- Turns a cargo hook and carries its load into two bushes.
- All positions are along the axis from the hook's mid-plane.
- The hook is 12 mm thick and has a square hole of 8.05 mm.
- Bushes lie from 7 to 15 mm on each side. The servo side has a 12 mm bore, the far side 8 mm.
- The servo's face is at 15 mm. Its output tang, 4 mm thick and 9 mm wide, reaches in to 10 mm.
- The shaft must go in from the servo side with hook and bushes already in place.
- Loads: 1,060 N across the middle, and 15 N m from the servo at its peak.
- Outdoor air, some rain. Needed: 30 a year.

Entry from one side decides the form: each section must pass through what lies before it. The far journal is 7.95 mm and slips through the square hole. The 8 mm square is 11.3 mm over its corners and passes the 12 mm bush. The near journal is 11.95 mm.

The step beside the square stops against the hook, and the servo closes the other end with 0.3 mm of play, so no clip is needed.

Each bush takes 530 N. At the root of the small journal, 5 mm from the bush's middle, bending is 54 MPa. The servo's 15 N m puts about 140 MPa of shear in the square. Quenched and tempered 42CrMo4 carries both with ease, and nickel plating protects the journals.

Both journals are turned in one chucking so that they run true. The square and a slot for the tang, 4.1 mm wide and 5 mm deep, are then milled.

The model, in build123d:

```python
"""Hook shaft."""

from build123d import *

LEAD_IN = 0.5
RUNNING = 0.05  # play of a journal in its bush, and on each side of the tang in its slot
HOOK_T = 12
HOOK_SQUARE = 8
CLEVIS_T = 30
TANG = (4, 5)
HOOK_JOURNALS = (12, 8)
DOWN = (Align.CENTER, Align.CENTER, Align.MAX)


def turn_outline(points, mode=Mode.ADD):
    """Revolves an outline of (radius, z) about Z."""
    with BuildSketch(Plane.XZ, mode=Mode.PRIVATE) as outline:
        Polygon(*points, align=None)
    revolve(outline.sketch, Axis.Z, mode=mode)


HOOK_SHAFT_END = CLEVIS_T / 2 - 0.3
HOOK_SHAFT_OUTLINE = [(0, -CLEVIS_T / 2), ((HOOK_JOURNALS[1] - RUNNING) / 2 - LEAD_IN, -CLEVIS_T / 2), ((HOOK_JOURNALS[1] - RUNNING) / 2, LEAD_IN - CLEVIS_T / 2),
                      ((HOOK_JOURNALS[1] - RUNNING) / 2, -HOOK_T / 2), ((HOOK_JOURNALS[0] - RUNNING) / 2, -HOOK_T / 2),
                      ((HOOK_JOURNALS[0] - RUNNING) / 2, HOOK_SHAFT_END), (0, HOOK_SHAFT_END)]

with BuildPart() as shaft:
    turn_outline(HOOK_SHAFT_OUTLINE)
    with BuildSketch():
        Circle(HOOK_JOURNALS[0])
        Rectangle(HOOK_SQUARE, HOOK_SQUARE, mode=Mode.SUBTRACT)
    extrude(amount=HOOK_T / 2, both=True, mode=Mode.SUBTRACT)
    with Locations((0, 0, HOOK_SHAFT_END)):
        Box(2 * HOOK_JOURNALS[0], TANG[0] + 2 * RUNNING, TANG[1], align=DOWN, mode=Mode.SUBTRACT)

result = shaft.part
```
